In a low robot trolley the battery is at the tail and the controls are at the nose. The leads between them must pass over a drive unit that rocks up and down, and this part carries them.

- Leads: 13, of which two are 6 mm and the rest up to 4 mm. They are tied down.
- Stretch to cover: from 150 mm ahead of the wheel axle to 330 mm behind it.
- Supports: two posts with M5 threads in their level tops, 70 mm ahead of the axle and 262 mm behind it, both 205 mm to the left of the trolley's centreline.
- No more than 3 mm may hang below the post tops, where the drive swings. The body's roof is 41 mm above them.
- On the inner side a fixed sleeve reaches out to 182 mm from the centreline.
- On the outer side the drive's arm swings up to 3.3 mm above the post tops. Its inner face is 240 mm from the centreline.
- Dry; 300 a year.

Thirteen leads fit in two layers of up to seven, so the tray is a channel 45 mm wide and 20.5 mm deep inside. Outside it measures 48 × 22 mm. It sits flat on the posts, with only the loops of the cable ties below their tops, and its walls keep the leads off the moving drive.

The posts are 5 mm nearer the trolley's centre than the tray's middle. This offset puts the inner wall 186 mm from the centreline, 4 mm clear of the sleeve. The outer wall is at 234 mm, 6 mm clear of the drive's arm. At 500 mm long, the tray covers the stretch with 10 mm over at each end.

It is 1.5 mm 5052-H32, cut by laser and folded twice. That alloy bends at an inside radius of one thickness, where 6061-T6 would tend to crack. Five pairs of 5 mm holes, 110 mm apart, take the cable ties, and two 5.5 mm holes take the post screws. All are cut in the flat blank.

The model, in CadQuery:

```python
"""Cable tray. A channel with pairs of holes for cable ties.

The tray's ends and the posts are given from the wheel axle (tailward positive) and the trolley's centreline (left negative).
The solid stands on its front end: z runs tailward from there, y up from the post tops, x from the tray's middle toward the trolley's centre.
"""

import cadquery as cq

SIDES = (-1, 1)
CLEAR = {3: 3.4, 4: 4.5, 5: 5.5, 6: 6.6, 8: 9, 16: 17.5}
CABLE_TRAY_ENDS = (-160, 340)
CABLE_TRAY_Y = -210
CABLE_TRAY_W, CABLE_TRAY_H, CABLE_TRAY_T, TIE_HOLE, TIE_PITCH = 48, 22, 1.5, 5, 110
TRAY_POSTS = [(-70, -205), (262, -205)]


def channel(width, height, length, radius):
    """A bar standing on XY, its floor on y = 0, with both floor edges rounded."""
    return (
        cq.Workplane("XY")
        .box(width, height, length, centered=(True, False, False))
        .edges("|Z and <Y")
        .fillet(radius)
    )


CABLE_TRAY_L = CABLE_TRAY_ENDS[1] - CABLE_TRAY_ENDS[0]
POST_HOLES = [(y - CABLE_TRAY_Y, x - CABLE_TRAY_ENDS[0]) for x, y in TRAY_POSTS]
TIE_HOLES = [(s * 13, CABLE_TRAY_L / 2 + k * TIE_PITCH) for k in range(-2, 3) for s in SIDES]

# Sheet bent at each corner with an inside radius of one thickness
outside = channel(CABLE_TRAY_W, CABLE_TRAY_H, CABLE_TRAY_L, 2 * CABLE_TRAY_T)
inside = channel(CABLE_TRAY_W - 2 * CABLE_TRAY_T, CABLE_TRAY_H, CABLE_TRAY_L, CABLE_TRAY_T)
tray = outside.cut(inside.translate((0, CABLE_TRAY_T, 0)))

# Holes through the floor
post_holes = cq.Workplane("XZ").pushPoints(POST_HOLES).circle(CLEAR[5] / 2).extrude(CABLE_TRAY_T * 2, both=True)
tie_holes = cq.Workplane("XZ").pushPoints(TIE_HOLES).circle(TIE_HOLE / 2).extrude(CABLE_TRAY_T * 2, both=True)

result = tray.cut(post_holes).cut(tie_holes)
```
